- Locks a small motor upright in a 3 mm plate, by thumb and without tools, and lets it out again the same way.
- Motor: plain can, 10 mm across, 20 mm long, 7.4 g. Its top stands 9.2 mm above the plate.
- Plate: a 10.1 mm hole with a slot 3.1 mm wide on one side. With the can against the far side of the hole, 4.0 mm remains between can and slot end. Laser scatter is about 0.1 mm.
- The can enters from below, because its leads leave at the bottom. Before that, the hole is free.
- A propeller blade passes 5.2 mm above the can's top.
- Loads: 0.32 N of lift, ground strikes of 16 N from below, and 1.5 N from the motor's own weight in a knock.
- It mustn't get lost while the motor is in.
- 8,000 a year.

The slot sets the thickness, so this is a flat profile laser cut from 3 mm plywood.

Its back tapers 1 in 8, wide end down, from 3.2 to 4.4 mm. It is 4.08 mm wide at the bottom of the slot, for a gap of 4.0 mm, so it jams there. Lift and ground strikes drive it tighter. A 0.1 mm cutting error moves it only 0.8 mm.

The face toward the can is hollowed by 0.6 mm over 16 mm. It bears near both ends of the can, which keeps the motor upright, and it can bend a little and stay sprung.

Lips 0.8 mm deep reach over both ends of the can with 0.25 mm of play, so motor and wedge move as one. Lowered 7.5 mm, the 3.2 mm waist lies in the slot. The wedge can then move back 0.8 mm and let the can past its lips.

Barbs 4.8 mm wide can't pass the 4.0 mm gap, so the wedge stays captive. At 26 mm long it ends 3 mm above the can, clear of the blade.

CAD program (FreeCAD, mm):

```python
"""Wedge. Lies flat, with the motor on its +x side and y up. x = 0 is the face that bears on the motor; y = 0 is the middle of the can,
0.8 mm below the plate's top. The lips take the motor's ends, and the barbs keep the wedge in the plate.
The taper jams at the bottom of the slot, so that lift and ground strikes drive it tighter; the bowed face keeps it sprung."""

import FreeCAD as App
import Part
from FreeCAD import Vector

PLY = 3  # thickness of wedge and plate, set to the sheet as measured
WEDGE_SLOT_END = 9
WEDGE_L, WEDGE_WAIST, WEDGE_END, WEDGE_BOW, WEDGE_BOW_L = 26, 3.2, 3, 0.6, 16
WEDGE_LIP, WEDGE_LIP_H, WEDGE_BARB, WEDGE_BARB_H, WEDGE_PLAY = 0.8, 1.3, 4.8, 0.7, 0.25
WEDGE_TAPER, WEDGE_BITE, WEDGE_BACK = 8, 0.08, 4.4  # 1 in 8, wide end down; it locks itself and takes up the laser's scatter
MOTOR_D, MOTOR_L, MOTOR_PROUD = 10, 20, 9.2

end, lip = WEDGE_L / 2, MOTOR_L / 2 + WEDGE_PLAY
jam_w, jam_y = WEDGE_SLOT_END - MOTOR_D / 2 + WEDGE_BITE, MOTOR_L / 2 - MOTOR_PROUD - PLY
head = [(0, lip), (WEDGE_LIP, lip), (WEDGE_LIP, lip + WEDGE_LIP_H), (0, end), (-WEDGE_END, end), (-WEDGE_WAIST, lip + WEDGE_LIP_H),
        (-WEDGE_BARB, lip), (-WEDGE_BARB, lip - WEDGE_BARB_H), (-WEDGE_WAIST, lip - 2 * WEDGE_BARB_H)]
taper = [(-width, jam_y - (width - jam_w) * WEDGE_TAPER) for width in (WEDGE_WAIST, WEDGE_BACK)]
points = [(0, WEDGE_BOW_L / 2), *head, *taper, *[(x, -y) for x, y in reversed(head)], (0, -WEDGE_BOW_L / 2)]

outline = Part.makePolygon([Vector(x, y, 0) for x, y in points])
bow = Part.Arc(Vector(0, -WEDGE_BOW_L / 2, 0), Vector(-WEDGE_BOW, 0, 0), Vector(0, WEDGE_BOW_L / 2, 0)).toShape()
wedge = Part.Face(Part.Wire(outline.Edges + [bow])).extrude(Vector(0, 0, PLY))

result = wedge
Part.show(result)
```
